Cover the untidy left flank of a wheeled robot. Datum: floor under the drive axle; y back, z up, x out to the left.

To hide: a body seam at y = 103 from z = 228 to 450 at least, with screws 22 either side of it at z = 355 and 425; a base seam at y = -88; and base screws between y = -100 and 108 at z = 68. A scanner looks out of a slot from z = 182 to 228. Leave it open ahead of y = -22 and close it behind.

The body's side is at x = 205 at z = 228, 215 at 350 and 210 at 450. The base's side is at 219 at its foot, z = 58, leaning in 2 degrees to a rounded top edge. Stay inside x = 226.

Two 16 mm ultrasonic cans look out at y = 16, z = 351, 24 apart. Holding pieces, chosen elsewhere, bond to the cover's smooth inside. Staff pull it off by hand, often. 120 a year.

One panel can hide the body seam, all the screws and all but the top of the base seam if it follows body and base together. It lies 0.2 off both surfaces and is 2 thick, so it reaches x = 221 at the foot and the 226 limit is kept.

Vacuum-formed ABS takes that double curve from one cheap tool, and flexes rather than cracks when it is pulled off. The outline is routed afterwards. It runs from the base's foot to z = 492, well above the upper screws, and from y = -115 to 214 along the bottom.

At the front the edge steps back to y = -22 between z = 174 and 228, which keeps the scanner's view and blanks off the rest of the slot. It also leaves the base seam in sight from z = 174 to 182, where it runs over the base's rounded edge, so the brief is missed there. The panel's edge must climb from z = 174 at y = -40 to 182 at y = -80 and run on level to the front, which hides the seam from the side and still leaves the slot open. From above, up to 13 of the seam would show on the crown; a panel that hid this too would stand 2.2 up into the open slot. The two holes for the cans are 18, so a panel that sits 1 mm out of place still doesn't mask them.

The part in FreeCAD (millimetres):

```python
"""Side cover left."""

import math
import FreeCAD as App
import Part
from FreeCAD import Vector

SIDES = (1, -1)
WALL, PANEL_T, BOND, SEAM, DRAFT = 4, 2, 0.2, 0.3, 2
BASE_W, BASE_L, BASE_Z, BASE_TOP = 438, 532, 58, 182
NOSE_R, TAIL_R, BASE_EDGE_R = 98, 118, 45
SLOT_TOP, SLOT_END = 228, -22
BODY_Y = 103
SKIRT = [(130, 197, 296, 138, 2.6, 4), (228, 205, 314, 138, 2.6, 3.8), (350, 215, 316, 137, 2.6, 3.3), (450, 210, 298, 134, 2.6, 3),
         (565, 191, 258, 124, 2.6, 2.6), (665, 167, 213, 92, 2.6, 2.6), (735, 143, 178, 66, 2.6, 2.6), (810, 105, 132, 40, 2.6, 2.6)]
RANGER_Z = 351
RANGER_PITCH = 24
RANGER_D = 16
RANGER_SIDE_Y = 16
COVER_HEM, COVER_NOTCH_Z, COVER_TOP = BASE_Z + SEAM, 174, 492
SIDE_COVER = [(-115, COVER_HEM, 0), (214, COVER_HEM, 0), (212, 122, 40), (182, 165, 20), (139, COVER_TOP, 70), (22, COVER_TOP, 25), (-74, SLOT_TOP, 0),
              (SLOT_END, SLOT_TOP, 8), (SLOT_END, COVER_NOTCH_Z, 8), (-94, COVER_NOTCH_Z, 0), (-105, 135, 60)]  # y, z, corner radius


def row_at(rows, z):
    """The section's sizes at height z, on smooth curves through the rows."""
    k = max(i for i in range(len(rows) - 1) if i == 0 or rows[i][0] <= z)
    a, b, c, d = rows[max(k - 1, 0)], rows[k], rows[k + 1], rows[min(k + 2, len(rows) - 1)]
    step = c[0] - b[0]
    t = (z - b[0]) / step
    return [(1 + 2 * t) * (1 - t) ** 2 * q + t * t * (3 - 2 * t) * r + step * t * (1 - t) * ((1 - t) * (r - p) / (c[0] - a[0]) - t * (s - q) / (d[0] - b[0]))
            for p, q, r, s in zip(a[1:], b[1:], c[1:], d[1:])]


def skin_point(rows, z, angle, way):
    """A point of the front (way -1) or back (way 1) half; angle runs from the left seam to the right one."""
    half, front, back, full_front, full_back = row_at(rows, z)
    depth, full = (front, full_front) if way < 0 else (back, full_back)
    c, s = math.cos(angle), math.sin(angle)
    r = (abs(c) ** full + abs(s) ** full) ** (-1 / full)
    return Vector((half - depth * r * s * math.tan(math.radians(DRAFT))) * r * c, BODY_Y + way * depth * r * s, z)


def section(rows, z, out):
    """The level outline at z of the surface that lies `out` outside the skin."""
    halves, count = [], 16
    for way in SIDES:
        points = []
        for k in range(count + 1):
            angle = math.pi * k / count
            along = skin_point(rows, z, angle + 0.01, way) - skin_point(rows, z, angle - 0.01, way)
            normal = Vector(along.y, -along.x, 0).normalize() * way if 0 < k < count else Vector(math.cos(angle), 0, 0)
            slope = (skin_point(rows, z + 0.5, angle, way) - skin_point(rows, z - 0.5, angle, way)).dot(normal)
            points.append(skin_point(rows, z, angle, way) + normal * (out * math.hypot(1, slope)))
        curve = Part.BSplineCurve()
        curve.interpolate(Points=points, Parameters=[float(k) for k in range(count + 1)])
        halves.append(curve.toShape())
    return Part.Wire(halves)


def lofted(rows, out, count=16):
    low, high = rows[0][0], rows[-1][0]
    return Part.makeLoft([section(rows, low + (high - low) * k / count, out) for k in range(count + 1)], True, False, False, 8)


def skirt(out=0):
    return lofted(SKIRT, out)


def base_body(out=0):
    half_w, half_l, top = BASE_W / 2 + out, BASE_L / 2 + out, BASE_TOP + out
    lean = (top - BASE_Z) * math.tan(math.radians(DRAFT))
    body = Part.makeWedge(-half_w, BASE_Z, -half_l, lean - half_l, lean - half_w,
                          half_w, top, half_l, half_l - lean, half_w - lean)
    body = body.rotated(Vector(0, 0, 0), Vector(1, 0, 0), 90)
    for end, radius in ((min, NOSE_R), (max, TAIL_R)):
        edge = end([e for e in body.Edges if e.CenterOfMass.z > top - 0.01], key=lambda e: e.CenterOfMass.y)
        body = body.makeFillet(radius + out, [edge])
    flanks = sorted(body.Faces, key=lambda f: f.CenterOfMass.x)
    return body.makeFillet(BASE_EDGE_R + out, [e for f in (flanks[0], flanks[-1]) for e in f.Edges if e.CenterOfMass.z > BASE_Z + 1])


def side_spot(body, side, y, z):
    """The point and normal where a level line from the side first meets a body."""
    inside = Part.makeLine(Vector(side * 300, y, z), Vector(0, y, z)).common(body)
    point = max(inside.Vertexes, key=lambda v: side * v.X).Point
    face = min(body.Faces, key=lambda f: f.distToShape(Part.Vertex(point))[0])
    return point, face.normalAt(*face.Surface.parameter(point))


def side_cover_holes(side, depth=WALL + 3):
    """The room that the drilled holes take."""
    point, normal = side_spot(skirt(), side, RANGER_SIDE_Y, RANGER_Z)
    level = Vector(0, 0, 1).cross(normal).normalize()
    return [Part.makeCylinder((RANGER_D + 2) / 2, depth + 3,
                              point + level * (way * RANGER_PITCH / 2) + normal * (BOND + PANEL_T - depth), normal)
            for way in SIDES]


def rounded_outline(corners):
    """A face in the YZ plane through (y, z, radius) corners."""
    points = [Vector(0, y, z) for y, z, radius in corners]
    bends = []
    for k, corner in enumerate(points):
        radius = corners[k][2]
        before = (points[k - 1] - corner).normalize()
        after = (points[(k + 1) % len(points)] - corner).normalize()
        half = before.getAngle(after) / 2
        reach = radius / math.tan(half)
        middle = (before + after).normalize() * (radius / math.sin(half) - radius)
        bends.append((corner + before * reach, corner + middle, corner + after * reach))
    edges = []
    for k, (start, middle, end) in enumerate(bends):
        if corners[k][2]:
            edges.append(Part.Arc(start, middle, end).toShape())
        edges.append(Part.LineSegment(end, bends[(k + 1) % len(bends)][0]).toShape())
    return Part.Face(Part.Wire(edges))


def make_side_cover_left():
    """Hides the seam and the shells' screws, and closes the end of the scanner's slot."""
    cover = skirt(BOND + PANEL_T).fuse(base_body(BOND + PANEL_T))
    cover = cover.common(rounded_outline(SIDE_COVER).extrude(Vector(300, 0, 0)))
    cover = cover.cut(skirt(BOND).fuse(base_body(BOND)))
    for hole in side_cover_holes(1):
        cover = cover.cut(hole)
    return cover


result = make_side_cover_left()
Part.show(result)
```
